The moving table of a large router rides on four guide blocks. One of these parts joins each block to the table's welded steel frame.

- Above: two frame tubes, each 100 mm wide with corners rounded to 16 mm, on centres 180 mm apart and parallel to the rail. Their undersides lie 23 mm above the block's top.
- Below: a block 70 mm wide and 112 mm long, centred between the tubes, with four M8 threads on a 50 mm square.
- The frame may bow by up to 2 mm, yet the block must sit true. A 3 mm layer of casting resin between part and block is allowed for this.
- The screws go in from above, between the tubes.
- Load: 4.2 kN downward on each block, with the table full.
- 160 are needed a year.

The resin takes 3 of the 23 mm, which leaves 20 mm for a plain plate. Because the resin makes the true seat, the plate needs no machined face. It is laser-cut from S235 and welded to the tubes, then drilled once the frame is stress-relieved, so that welding cannot shift the holes.

Its 280 mm length reaches exactly to the outer sides of both tubes. The 120 mm width covers the block's 112 mm. The four 9 mm holes on the 50 mm square fall in the 80 mm gap between the tubes, where a key can reach the screws.

The tubes' rounded corners add 16 mm to each side of that gap, so the span that bends is 112 mm. Taking the whole load at its middle, 4,200 x 112 / 4 = 117,600 N mm. Across two holes the section modulus is 102 x 20² / 6 = 6,800 mm³, so the stress is 17 MPa.

CAD program (FreeCAD, mm):

```python
"""Block pad. Its underside is z = 0, 3 mm above the block's top; x runs across the tubes."""

import FreeCAD as App
import Part
from FreeCAD import Vector

DOWN = Vector(0, 0, -1)


def pm(size, middle=0):
    return middle - size, middle + size


def span(size, middle=0):
    return pm(size / 2, middle)


def grid(us, vs):
    return [(u, v) for u in us for v in vs]


def at_z(z, points):
    return [Vector(x, y, z) for x, y in points]


CLEAR = {3: 3.4, 4: 4.5, 5: 5.5, 6: 6.6, 8: 9, 10: 11, 12: 13.5, 16: 17.5, 20: 22}
PLATE = 20
RAIL_35_HOLES = grid(pm(25), pm(25))
BLOCK_PAD = (280, 120)


def slab(xs, ys, zs):
    """A block between two values on each axis."""
    corner = Vector(min(xs), min(ys), min(zs))
    return Part.makeBox(abs(xs[1] - xs[0]), abs(ys[1] - ys[0]), abs(zs[1] - zs[0]), corner)


def holes(points, face, d, depth):
    """Holes that start at the points, in a face that looks that way."""
    return [Part.makeCylinder(d / 2, depth, point, face * -1) for point in points]


pad = slab(span(BLOCK_PAD[0]), span(BLOCK_PAD[1]), (0, PLATE))
pad = pad.cut(holes(at_z(0, RAIL_35_HOLES), DOWN, CLEAR[8], PLATE))

result = pad
Part.show(result)
```
